A crimping tool for coaxial plugs has screw-on pressing tips; this one is for RCA plugs and long F plugs.
- It screws by hand onto a plunger with a 7 mm shoulder and an M4 stud 5.5 mm long. When not in use it sits on an M4 stud that stands 4.8 mm out of the handle.
- With the tool closed, the plunger's shoulder stands 39.8 to 48.7 mm from the jaws, depending on the setting. Plugs finish between 19 and 26 mm.
- The RCA pin is 3.2 mm thick and 9 mm long; it must go in freely, also at a slant.
- The F plug's nut has a 3/8-32 thread, about 8.6 mm inside.
- On opening, the tip's rear draws back into a hood of 13.5 mm bore.
- Thrust: 3 kN.
- Damp air; 30,000 a year.

The settings and the plugs' lengths leave 20.8 to 22.7 mm for the tip; it is 21.5 mm long.

It is a round part, turned from 14 mm bar of free-cutting steel in two set-ups and nickel plated. The rear collar, 13 mm across and 9 mm long, gives the fingers a hold and still enters the hood. It contains the M4 thread, 6.6 mm deep, so either stud fits and the collar seats on the plunger's shoulder. The thrust goes through that shoulder, not the thread.

The nose is 7.5 mm across and 12.5 mm long, and passes inside the F nut. Its 4 mm bore is 0.8 mm wider than the RCA pin for a slanted entry, is over 13 mm deep, and is flared at the mouth. The end face, between the flare and the broken outer edge, is the nose's smallest section: 3,000 / 20.8 = 144 MPa.

The part in CadQuery (millimetres):

```python
"""RCA tip."""

from math import radians, tan
import cadquery as cq

STUD_D = 4
STUD_PITCH = 0.7
TIP_TAP, TIP_DRILL = 6.6, 8
TIPS = {"F": ([(13, 10.5), (7, 14)], 2),  # enters the 3/8-32 nut of an F plug, clears the 1.02 conductor
        "BNC": ([(13, 8), (15.5, 1.2), (5.5, 6.5)], 2.8),  # enters a 75 ohm BNC plug, clears its 1.35 pin
        "RCA": ([(13, 9), (7.5, 12.5)], 4)}  # takes the 3.2 pin of an RCA plug, at a slant too; also presses long F plugs
BREAK, FLARE = 0.3, 30  # the bores' mouths lead the pin in


def stepped(steps):
    """Corners (diameter, z) of steps (diameter, length) that rise from z = 0, their outer edges broken."""
    corners, z = [], 0
    sizes = [0, *(d for d, _ in steps), 0]
    for below, (d, length), above in zip(sizes, steps, sizes[2:]):
        corners += [(d - 2 * BREAK, z), (d, z + BREAK)] if below < d else [(d, z)]
        z += length
        corners += [(d, z - BREAK), (d - 2 * BREAK, z)] if above < d else [(d, z)]
    return corners


def tip_profile(kind):
    steps, bore = TIPS[kind]
    outside, core = stepped(steps), STUD_D - STUD_PITCH
    nose = outside[-1][1]
    inside = [(bore + 2 * BREAK, nose), (bore, nose - BREAK / tan(radians(FLARE))), (bore, TIP_DRILL + 0.3 * abs(core - bore)), (core, TIP_DRILL)]
    return [(STUD_D, 0), *outside, *inside, (core, TIP_TAP), (STUD_D, TIP_TAP)]


profile = tip_profile("RCA")

result = (
    cq.Workplane("XZ")
    .polyline([(d / 2, z) for d, z in profile])
    .close()
    .revolve(360, (0, 0, 0), (0, 1, 0))
)
```
